The front of a side-hung microwave oven door, 200,000 a year, must hold its window, handle and latch and hide its steel panel. From that panel's centre, in mm, the cabinet's edges lie 169 left, 117 down and 123 up, and the control panel begins 179 right. The panel is 332 x 222, with its front face 15 before the cabinet's face and fixing holes at (±97.5, ±106). Glass of 242 x 152 x 3, on 1 mm tape, is centred at (4, 0); the handle's holes are at (141, -62) and (141, 58), pulled with 40 N. A latch bar 4 thick slides 6 upward at x = 169.5, from -76 to 54 at rest, with a 6.2 mm spring of 34 above it. A 0.8 mm plate on the panel's front face covers the bar. The pivot stands 162 left and 10 before the cabinet's face, and a 2 mm cover closes the rear, 0.4 from that face. The cabinet's upper hinge, 2 thick, reaches the pivot with its underside 114 up, and the door lifts 4 to unhook. The panel's lower bracket, 2 thick, lies from 166.2 to 112.2 left and from 115.5 to 117.5 down, and reaches 17 before the cabinet's face. Kitchen steam and wet cloths reach it.

One moulding can hold everything here if all its features point the same way. I use ABS with 2.5 mm walls and 0.6 degrees of draft, in a mould of two halves without slides: one forms the front, the other the inside.

The frame is a shallow tray, 346.5 x 240 mm and 25.6 mm deep, with 12 mm radii along top and bottom. Its window is 226 x 136 mm, so the glass laps it by 8 mm all round, between low pegs that place it.

Four bosses carry the steel panel. The lane to the right of the panel holds the latch: three ribs with 4.4 mm slots guide the 4 mm bar, with a stop below it and a seat for its spring above.

The rear edge at the hinge needs care. A square corner would reach √(7² + 7.6²) = 10.3 mm from the pivot, and the cabinet is 10 mm away. A 1.2 mm chamfer brings this down to 9.6 mm.

The model, in CadQuery:

```python
"""Door frame, drawn shut. x = 0 is the steel panel's centre, y = 0 the cabinet's face, and z = 0 lies 126 below the panel's centre; y runs to the rear and z up."""

import cadquery as cq

LEFT = -169
BOTTOM = 9
TOP = 249
THICK = 0.8
HINGE_T = 2
DOOR_RIGHT = 177.5
FRONT_Y = -28
RIM_Y = -2.4
WALL = 2.5
NOSE_R = 12
DRAFT = 0.6
INNER_Y = FRONT_Y + WALL
UPPER_HINGE_Z = 240
UNHOOK = 4
BRACKET_X = LEFT + 2.8
BRACKET_L = 54
WINDOW_X, WINDOW_Z = 4, 126
WINDOW = (WINDOW_X, WINDOW_Z)
CHOKE_H = 222
TRENCH_W = 11
TRENCH_Y = -15
TOOTH_PITCH = 19.5
SLIT_COUNT = 15
SLITS_X = [TOOTH_PITCH * (k - SLIT_COUNT // 2) for k in range(SLIT_COUNT)]
SIGHT_W = 226
SIGHT_H = 136
GLASS_LAP = 8
DOOR_SCREWS = [(x, WINDOW_Z + side * (CHOKE_H - TRENCH_W + 1) / 2) for x in (SLITS_X[2], SLITS_X[-3]) for side in (-1, 1)]
CLIPS_X = SLITS_X[1::4]
HANDLE_X = 141
HANDLE_Z = 124
HANDLE_PITCH = 120
HANDLE_SCREWS = [(HANDLE_X, HANDLE_Z + side * HANDLE_PITCH / 2) for side in (-1, 1)]
HOOK_X = 169.5
HOOK_T = 4
BAR_LOW = 50
BAR_TOP = 180
BAR_Y = TRENCH_Y - THICK - 0.3
SPRING_Y = -20
SPRING_D = 6.2
SPRING_L = 34
CLEAR = 4.6
SMALL_PILOT = 2.3
SMALL_BOSS_D = 6


def across(y):
    return cq.Workplane("XZ", origin=(0, y, 0))  # looks toward the user


def block(x0, x1, y0, y1, z0, z1):
    return cq.Workplane(origin=(x0, y0, z0)).box(x1 - x0, y1 - y0, z1 - z0, centered=False)


def fascia(x0, x1, rim_y, inset=0):
    """The body of the door frame, rounded along top and bottom; inset gives the room inside."""
    return (
        across(rim_y)
        .center((x0 + x1) / 2, (BOTTOM + TOP) / 2)
        .rect(x1 - x0 - 2 * inset, TOP - BOTTOM - 2 * inset)
        .extrude(rim_y - FRONT_Y - inset, taper=DRAFT)
        .edges("<Y").edges("<Z or >Z").fillet(NOSE_R - inset)
        .faces("<X or >X").edges("not >Y").fillet(3 - inset)
    )


DOOR_NOTCHES = [  # for the upper hinge, the lower bracket, and a blade that prises the rear cover off
    (LEFT - 1, LEFT + WALL + 0.5, -18, 0, UPPER_HINGE_Z - UNHOOK - 0.5, UPPER_HINGE_Z + HINGE_T + 0.8),
    (BRACKET_X - 0.2, BRACKET_X + BRACKET_L + 1, TRENCH_Y - HINGE_T - 0.3, 0, BOTTOM - 1, BOTTOM + WALL + 0.5),
    (CLIPS_X[-1] - 8, CLIPS_X[-1] + 8, RIM_Y - 1.5, 0, BOTTOM - 1, BOTTOM + WALL + 0.5),
]

rib_x, rib_w, root = DOOR_RIGHT - 9, 15, INNER_Y - 0.5

# a chamfer that swings clear of the cabinet's face
chamfer = (
    cq.Workplane(origin=(0, 0, BOTTOM - 1))
    .polyline([(LEFT + 2.2, RIM_Y + 1), (LEFT - 1, RIM_Y - 2.2), (LEFT - 1, RIM_Y + 1)])
    .close()
    .extrude(TOP - BOTTOM + 2)
)
sight = across(INNER_Y).center(*WINDOW).rect(SIGHT_W, SIGHT_H).extrude(WALL).edges("|Y").fillet(6)

frame = (
    fascia(LEFT, DOOR_RIGHT, RIM_Y)
    .cut(chamfer)
    .cut(fascia(LEFT, DOOR_RIGHT, RIM_Y, WALL))
    .cut(sight)
    .cut(across(INNER_Y).pushPoints(HANDLE_SCREWS).circle(CLEAR / 2).extrude(WALL))
)

# pegs round the glass, bosses for the door panel, and guides, stop and spring seat of the latch head
pegs_x = [(WINDOW_X + x, WINDOW_Z + side * (SIGHT_H / 2 + GLASS_LAP + 2)) for x in (-70, 70) for side in (-1, 1)]
pegs_z = [(WINDOW_X + side * (SIGHT_W / 2 + GLASS_LAP + 2), WINDOW_Z) for side in (-1, 1)]
guides = [(rib_x, z) for z in (BAR_LOW + 14, WINDOW_Z, BAR_TOP - 16)]
stops = [(HOOK_X + 1, z) for z in (BAR_LOW - 0.95, BAR_TOP + SPRING_L - 5, BAR_TOP + SPRING_L + 0.95)]
frame = (
    frame
    .union(across(root).pushPoints(pegs_x).rect(20, 1.6).extrude(-3.5))
    .union(across(root).pushPoints(pegs_z).rect(1.6, 20).extrude(-3.5))
    .union(across(root).pushPoints(DOOR_SCREWS).circle((SMALL_BOSS_D + 0.4) / 2).extrude(root - TRENCH_Y, taper=DRAFT))
    .cut(across(TRENCH_Y).pushPoints(DOOR_SCREWS).circle(SMALL_PILOT / 2).extrude(10, taper=DRAFT))
    .union(across(root).pushPoints(guides).rect(rib_w, 1.7).extrude(root - BAR_Y, taper=DRAFT))
    .union(across(root).pushPoints(stops).rect(12, 2).extrude(root - BAR_Y, taper=DRAFT))
    .cut(
        across(INNER_Y)
        .center(HOOK_X, (BAR_LOW + BAR_TOP) / 2)
        .rect(HOOK_T + 0.4, BAR_TOP - BAR_LOW - 8)
        .extrude(-12, taper=-DRAFT)
    )
    .cut(
        across(SPRING_Y - SPRING_D / 2 - 0.2)
        .center(HOOK_X, BAR_TOP + SPRING_L - 5)
        .rect(SPRING_D + 0.4, 4)
        .extrude(-12, taper=-DRAFT)
    )
)
for notch in DOOR_NOTCHES:
    frame = frame.cut(block(*notch))

result = frame
```
